- Carries the microcontroller stack, about 50 g, under a quadcopter's dome.
- Origin: the craft's vertical axis (mm).
- It sits on four lugs at (±38, ±28), each with an M3 screw passing down through it, inside a ring of 113 bore.
- Microcontroller holes, M2.5 standoffs: (−29.1, 20.3), (−24.1, −31.8), (3.9, −31.8), (19.1, 19.1). The board's right edge is at x = 21.7.
- A stabiliser lies 4.4 below. Its three trimmers, at x = 26 and y = −9, 0 and 9, are turned with a screwdriver from above.
- Signal wires come up at y = −43.5, between x = −23 and 11.
- Rotors shake it at up to 150 Hz, and their two blades at up to 300 Hz; the stack should not resonate there.
- The boards have bare solder joints underneath.
- One piece.

Bare joints above call for an insulator, and a single flat piece can be cut from sheet, so the deck is ABS sheet. It is routed and drilled, since under a laser ABS melts and gives off hydrogen cyanide.

It is a disc of 106 mm, which drops into the ring with 3.6 mm to spare all round and keeps 4 mm of material outside the lug screws.

Thickness is set by vibration. At 3 mm the stack is estimated to rock above 350 Hz, more than twice the rotors' 150 Hz but only a sixth above their blades' 300 Hz; this is to be tested.

Three 6 mm holes stand over the trimmers. They start 1.3 mm beyond the microcontroller's edge, so a screwdriver goes straight down with the board in place.

The wires pass through a slot of 40 × 6 mm, centred at (−5, −42.5), clear of the board. Its outer end comes within about 2 mm of the rim, which is the deck's weakest spot, but no fixing loads it there.

CAD program (CadQuery, mm):

```python
"""Deck."""

import cadquery as cq

M3_CLEAR, M2_5_CLEAR = 3.4, 2.9
LUG_X = 38
LUG_Y = 28
DECK_R, DECK_T = 53, 3  # the board stack rocks on it above 350 Hz; the rotors reach 150 turns a second
DECK_SLOT_Y, DECK_SLOT_L, DECK_SLOT_W = -42.5, 40, 6
TRIM_HOLE_D = 6  # for a screwdriver, over each gain trimmer
UNO_HOLES = [(-24.13, 20.32), (-19.05, -31.75), (8.89, -31.75), (24.13, 19.05)]
STACK_X = -5  # the board stack stands clear of the gain trimmers
STAB_X = 26
TRIMMERS, TRIMMER_PITCH = 3, 9


def row(count, pitch):
    return [(k - (count - 1) / 2) * pitch for k in range(count)]


LUG_HOLES = [(x, y) for x in (-LUG_X, LUG_X) for y in (-LUG_Y, LUG_Y)]
UNO_BOLTS = [(STACK_X + x, y) for x, y in UNO_HOLES]

deck = cq.Workplane("XY").circle(DECK_R).extrude(DECK_T)
for holes, d in (
    (LUG_HOLES, M3_CLEAR),
    (UNO_BOLTS, M2_5_CLEAR),
    ([(STAB_X, y) for y in row(TRIMMERS, TRIMMER_PITCH)], TRIM_HOLE_D),
):
    deck = deck.faces(">Z").workplane(origin=(0, 0, DECK_T)).pushPoints(holes).hole(d)

result = (
    deck.faces(">Z")
    .workplane(origin=(0, 0, DECK_T))
    .center(STACK_X, DECK_SLOT_Y)
    .slot2D(DECK_SLOT_L, DECK_SLOT_W)
    .cutThruAll()
)
```
